To rock a laboratory tray, this crank turns at up to 100 rpm and moves a link's bearing on a circle of 7 mm radius. It runs in two ball bearings with 8 mm bores and 12.5 mm inner rings, whose outer end faces are 31 mm apart; taking the rear one of these faces as datum, the link's bearing is centred 15.5 mm behind it on a 5 mm shoulder screw with an M4 thread, with a spacer from 10 to 13 mm, and a coupling hub with an 8 mm bore and a radial set screw begins 33.5 mm in front. The link's force reaches 370 N and the torque 2.3 N m when someone leans on the tray; the chassis lies 22.5 mm below the axis, and the yearly need is 3,000.

Nearly everything here is round about one axis, so I turn the piece from free-cutting steel bar, both bearing seats in one chucking. The worst section is the 8 mm journal in the rear bearing: 370 N x 19 mm is 7.0 N m, or 140 MPa, against a yield of about 375 MPa for drawn bar.

A disc 22 mm across and 9 mm thick carries the M4 thread 7 mm off the axis and leaves 2 mm of metal outside it. Between disc and bearing, a step 11 mm across and 1 mm long touches only the inner ring, so the disc can't rub on the outer one.

At the other end a groove takes a clip, which holds the crank between the two bearings. The stub beyond is 0.02 mm under size to slide into the coupling, with a flat for the set screw. The surface is blackened against rust.

The model, in OpenSCAD:

```openscad
// Crank. z runs along the axis to the rear; the rear bearing's outer end face is at SHOULDER_AT, z = 29.5.

$fn = 96;

GROOVE_D = 6;
GROOVE_W = 0.75;
THROW = 7;
BLOCK_L = 28;
JOURNAL_D = 8;
JOURNAL_FIT = 0.005;
MAIN_FLANGE = [25, 1.5];
CRANK_D = 22;
CRANK_T = 9;
SHOULDER_D = 11;
SHOULDER_AT = BLOCK_L + MAIN_FLANGE[1];
CLIP_AT = -MAIN_FLANGE[1] - 0.1 - GROOVE_W;
CRANK_FACE = SHOULDER_AT + 1 + CRANK_T;
COUPLING_AT = -4;
STUB_PLAY = 0.02;
STUB_END = COUPLING_AT - 10;
FLAT_AT = 3;
FLAT_L = 9;
CHAMFER = 0.4;
eps = 0.01;

module turned() {
    crank_r = CRANK_D / 2;
    shoulder_r = SHOULDER_D / 2;
    journal_r = (JOURNAL_D + JOURNAL_FIT) / 2;
    stub_r = (JOURNAL_D - STUB_PLAY) / 2;

    rotate_extrude()
        polygon([
            [0, STUB_END],
            [stub_r - CHAMFER, STUB_END],
            [stub_r, STUB_END + CHAMFER],
            [stub_r, CLIP_AT],
            [GROOVE_D / 2, CLIP_AT],
            [GROOVE_D / 2, CLIP_AT + GROOVE_W],
            [journal_r, CLIP_AT + GROOVE_W],
            [journal_r, SHOULDER_AT],
            [shoulder_r, SHOULDER_AT],
            [shoulder_r, CRANK_FACE - CRANK_T],
            [crank_r, CRANK_FACE - CRANK_T],
            [crank_r, CRANK_FACE - CHAMFER],
            [crank_r - CHAMFER, CRANK_FACE],
            [0, CRANK_FACE]
        ]);
}

difference() {
    turned();

    // for the coupling's set screw
    translate([FLAT_AT, -JOURNAL_D / 2, STUB_END - eps])
        cube([2, JOURNAL_D, FLAT_L + eps]);

    // M4 for the crank pin
    translate([-THROW, 0, SHOULDER_AT - 1])
        cylinder(r = 2, h = CRANK_FACE - SHOULDER_AT + 2);
}
```
